Three small motors at a robot's elbow drive pinions on 16 mm shafts. An M5 cap screw of grade 12.9, with an 8.5 mm head, goes into each shaft's end and must hold the pinion on. The shaft ends at least 2 mm below the pinion's end face, whose 16 mm bore has a 0.5 mm chamfer and a keyway 5 mm wide. On one motor this face lies at the bottom of a 20 mm hole, 50 mm deep. What is wanted is the piece between screw head and pinion, running in grease at up to 5,000 rpm. With three in each robot, 4,500 are needed a year.

The screw head is smaller than the pinion's bore, so a disc has to bridge from one to the other. One size serves all three motors, and the tightest place sets it: 19.6 mm across drops into the 20 mm hole with 0.2 mm all round.

That leaves a bearing ring from 17 to 19.2 mm, or 57 mm² beside the keyway. At about 10 kN of screw tension it carries 175 MPa, which mild steel would still bear. The screw head presses harder: from the hole's chamfer, 5.9 mm across, to the rim of the head's bearing face, about 8 mm, there are only 23 mm², and they carry 430 MPa. Steel hemmed in under a head bears more than its yield point, so this alone doesn't rule out mild steel. Bending does.

The tension bends the disc between the head's bearing face and the 17 mm edge, over 4.5 mm. Across a diameter that makes 10 kN × 4.5 mm / π, or 14 N m. At 4 mm thick, the section beside the hole is 14.1 mm wide and yields right through at 14.1 × 4² / 4 = 56 mm³ times the yield point: at 13 N m in mild steel (235 MPa), at 17 N m in normalised C45 (305 MPa). So the disc is C45, and 4 mm thick. Its faces still yield a little when the screw is first tightened. The hole is 5.5 mm. Turned from bar with 0.2 mm chamfers, it has no front or back and can't be fitted wrongly.

CAD program (CadQuery, mm):

```python
"""Wrist collar."""

import cadquery as cq

CLEAR = {3: 3.4, 4: 4.5, 5: 5.5, 6: 6.6, 8: 9, 10: 11, 12: 13.5, 16: 17.5, 20: 22}

COLLAR = 4

result = (
    cq.Workplane("XY")
    .circle(19.6 / 2)
    .circle(CLEAR[5] / 2)
    .extrude(COLLAR)
    .faces("|Z")
    .edges()
    .chamfer(0.2)
)
```
